- Sits inside a thin steel gear cup and presses the cup's boss against an output hub. It also centres the two and keeps grease out of the hub's bore.
- Datum: the boss's inner face. Heights run toward the hub.
- Boss: 3 thick, 27.2 across, 10 mm bore. Outside it a thin diaphragm begins, which must not be pressed.
- Hub: 10 H7 bore from height 3. A customer's spigot may come down to height 7.
- Six M5 cap screws on a 17.5 circle, from 30°, heads 8.5 across, pull 10 kN each.
- Three 2.5 mm pins on an 18.5 circle, from 0°, stand 1.5 mm out of the boss toward this piece.
- On the other side, 16 mm is free, screw heads included.
- One per gearbox, 3,000 a year.

Sixty kilonewtons of screw force have to reach the boss evenly without touching the diaphragm. A disc 27 across and 2 thick does this. It covers the screw heads, which reach 26 across, and stays inside the boss. Its edge on the cup's side is rounded by 0.6, so no sharp corner bears near the thin metal.

The disc and its spigot are turned in one piece from tempered 42CrMo4 bar. The spigot is 9.98 across and 5.7 long. It passes through the boss and 2.7 mm into the hub, which puts both bores on one axis and stays 1.3 mm clear of the customer's spigot.

A groove 8.4 across and 1.3 wide begins 0.4 beyond the joint, so its 1 mm O-ring seals in the hub's bore and is squeezed by 20%. The screw holes are 5.3 and the pin holes 2.6, loose enough that only the spigot centres the plate.

CAD program (build123d, mm):

```python
"""Clamp plate. Spreads the load of the cup screws. Its spigot centres the cup on the hub and, with an O-ring, shuts the hub's bore.

The plate is drawn from its face under the screw heads, z = 0, toward the hub; the boss's inner face is at z = 2.
HUB_Z, FLOOR_Z, PLATE_Z and SPIGOT_GROOVE_Z are heights in the gearbox, from the rear face of its flange."""

from math import acos, cos, radians, sin, tan
from build123d import *

EDGE = 0.3  # lead-in chamfer
FINE_EDGE = 0.2
PLATE_FIT = 0.02
DRILL_POINT = 140
CLEARANCE = {3: 3.4, 4: 4.5, 5: 5.3}
HUB_Z = 25
HUB_BORE = 10
HUB_HOLES = 6
HUB_SCREW = 5
CUP_CIRCLE = 17.5
CUP_HOLE_CLOCK = 180 / HUB_HOLES
PIN_D = 2.5
PIN_CIRCLE = 18.5
PINS = 3
BOSS_T = 3
FLOOR_Z = HUB_Z - BOSS_T
PLATE_D, PLATE_T, PLATE_ROUND = 27, 2, 0.6
PLATE_SPIGOT_H, PLATE_BORE, PLATE_BORE_DEPTH = 5.7, 6, 4.5
PLATE_DISH_D, PLATE_DISH_DEPTH = 7.5, 0.4  # the floor of the hub's bore lies within a raised rim
PLATE_PIN_HOLE = PIN_D + 0.1
SPIGOT_GROOVE_D, SPIGOT_GROOVE_W, SPIGOT_GROOVE_Z = 8.4, 1.3, HUB_Z + 0.4  # inside the hub's bore


def polar(radius, angle):
    return radius * cos(radians(angle)), radius * sin(radians(angle))


def outline(corners):
    """Spells out corners (r, z), (r, z, "c", chamfer) or (r, z, "r", radius) as points (r, z, arc radius).
    An arc ends at its point, and its radius is positive where the outline turns left."""
    points = []
    for k, (r, z, *edge) in enumerate(corners):
        if not edge:
            points.append((r, z, 0))
            continue
        here = Vector(r, z)
        back, on = ((Vector(*corners[(k + step) % len(corners)][:2]) - here).normalized() for step in (-1, 1))
        kind, size = edge
        reach = size if kind == "c" else size / tan(acos(back.dot(on)) / 2)
        first, last = here + back * reach, here + on * reach
        points += [(first.X, first.Y, 0), (last.X, last.Y, 0 if kind == "c" else size if on.cross(back).Z > 0 else -size)]
    return points


def half_section(corners):
    """The sketch that a turned piece is revolved from."""
    points = outline(corners)
    with BuildSketch(Plane.XZ) as section:
        with BuildLine():
            for start, end in zip(points[-1:] + points, points):
                if end[2]:
                    RadiusArc(start[:2], end[:2], -end[2])
                else:
                    Line(start[:2], end[:2])
        make_face()
    return section.sketch


def blind_hole(d, depth, finished_d=None, finished_depth=None):
    """A drilled hole that goes down from z = 0, tapped or reamed to finished_d over its upper part."""
    tip = d / 2 / tan(radians(DRILL_POINT / 2))
    mouth = [(finished_d / 2, 0), (finished_d / 2, -finished_depth), (d / 2, -finished_depth)] if finished_d else [(d / 2, 0)]
    with BuildPart() as hole:
        revolve(half_section([(0, 0), *mouth, (d / 2, -depth), (0, -depth - tip)]), Axis.Z)
    return hole.part


def on_circle(diameter, angles, z=0):
    return [(*polar(diameter / 2, a), z) for a in angles]


def spaced(count, first=0):
    return [first + 360 / count * k for k in range(count)]


CUP_HOLE_ANGLES, PIN_ANGLES = spaced(HUB_HOLES, CUP_HOLE_CLOCK), spaced(PINS)
PLATE_Z = FLOOR_Z - PLATE_T
PLATE_GROOVE = SPIGOT_GROOVE_Z - PLATE_Z
PLATE_SECTION = [
    (0, 0),
    (PLATE_D / 2, 0, "c", FINE_EDGE),
    (PLATE_D / 2, PLATE_T, "r", PLATE_ROUND),
    ((HUB_BORE - PLATE_FIT) / 2, PLATE_T, "r", FINE_EDGE),
    ((HUB_BORE - PLATE_FIT) / 2, PLATE_T + PLATE_SPIGOT_H, "c", EDGE),
    (0, PLATE_T + PLATE_SPIGOT_H),
]

with BuildPart() as plate:
    revolve(half_section(PLATE_SECTION), Axis.Z)
    with BuildSketch(Plane.XY.offset(PLATE_GROOVE)):
        Circle(HUB_BORE / 2)
        Circle(SPIGOT_GROOVE_D / 2, mode=Mode.SUBTRACT)
    extrude(amount=SPIGOT_GROOVE_W, mode=Mode.SUBTRACT)
    with Locations((0, 0, PLATE_T + PLATE_SPIGOT_H)):
        Hole(PLATE_DISH_D / 2, PLATE_DISH_DEPTH)
    add(blind_hole(PLATE_BORE, PLATE_BORE_DEPTH), rotation=(180, 0, 0), mode=Mode.SUBTRACT)
    with Locations(*on_circle(CUP_CIRCLE, CUP_HOLE_ANGLES, PLATE_T)):
        Hole(CLEARANCE[HUB_SCREW] / 2)
    with Locations(*on_circle(PIN_CIRCLE, PIN_ANGLES, PLATE_T)):
        Hole(PLATE_PIN_HOLE / 2)

result = plate.part
```
